The turning camera mount of a robot car sits on a small raised plate, which you are to design. Datum: the middle of the four posts that it rests on; y to the car's rear, x to its left.

- Posts: M3 at (±25, ±20), screwed from above with heads 7.5 mm across.
- Camera mount on top: places for M2 screws at (±13.2, -17.2) and (±13.2, 13.2); two diagonal ones are used, with nuts below.
- The mount's turning axis is at (0, -8). Its centre screw, with a head about 4 mm across, is driven from below through the plate.
- A bundle of leads is tied down at the right edge, near (-25, 10), with a tie 2.5 x 1 mm.
- Worst load: 18 N upward at the turning axis, when a pupil lifts the car by its camera.
- 1,000 a year.

Everything here is a hole in a flat plate, so it is laser-cut from 3 mm acrylic: no tool, no finishing and no coating.

Acrylic is brittle, so the lifting load is worth a check. Taking the plate as a beam across the 50 mm between posts, 18 × 50 / 4 = 225 N mm. The 8 mm hole leaves 40 of the 48 mm length, so the stress is 225 / 60 = 4 MPa, far below what acrylic bears.

The outline is 58 x 48, which puts each post hole 4 mm from two edges. The 7.5 mm heads then lie just inside the plate, and the R4 corners follow them round. Post holes are 3.4, mount holes 2.4. The 8 mm hole under the turning axis lets a driver reach the centre screw. A single 3.4 hole at (-20.2, 10) takes the cable tie, whose other side passes round the plate's edge.

CAD program (FreeCAD, mm):

```python
"""Carrier."""

import FreeCAD as App
import Part
from FreeCAD import Vector

M3_CLEAR = 3.4
CARRIER_W = 58
CARRIER_L = 48
CARRIER_T = 3
CARRIER_R = 4
CARRIER_Y = -50
CARRIER_HOLES = [(x, y) for y in (-20, 20) for x in (-25, 25)]
DECK_TIE_AT = (-25.2, 10)  # the leads' lower tie goes round the carrier's edge and through one hole
PAN_Y = -58
FOOT_Y = 6
FOOT_HOLES = [(x, FOOT_Y + y) for y in (-15.2, 15.2) for x in (-13.2, 13.2)]
TIE_PITCH = 10


def moved(places, by):
    return [(x + by[0], y + by[1]) for x, y in places]


CARRIER_CUTS = {
    M3_CLEAR: CARRIER_HOLES + moved([DECK_TIE_AT], (TIE_PITCH / 2, 0)),
    2.4: moved(FOOT_HOLES, (0, PAN_Y - CARRIER_Y)),
    8: [(0, PAN_Y - CARRIER_Y)]}  # lets a driver reach the pan horn's screw
width = CARRIER_W
length = CARRIER_L
radius = CARRIER_R
thickness = CARRIER_T
holes = CARRIER_CUTS

plate = Part.makeBox(width, length, thickness, Vector(-width / 2, -length / 2, 0))
corners = [e for e in plate.Edges if e.BoundBox.ZLength > thickness / 2]
plate = plate.makeFillet(radius, corners)

drills = [Part.makeCylinder(d / 2, thickness + 2, Vector(x, y, -1))
          for d, places in holes.items() for x, y in places]
plate = plate.cut(drills)

result = plate
Part.show(result)
```
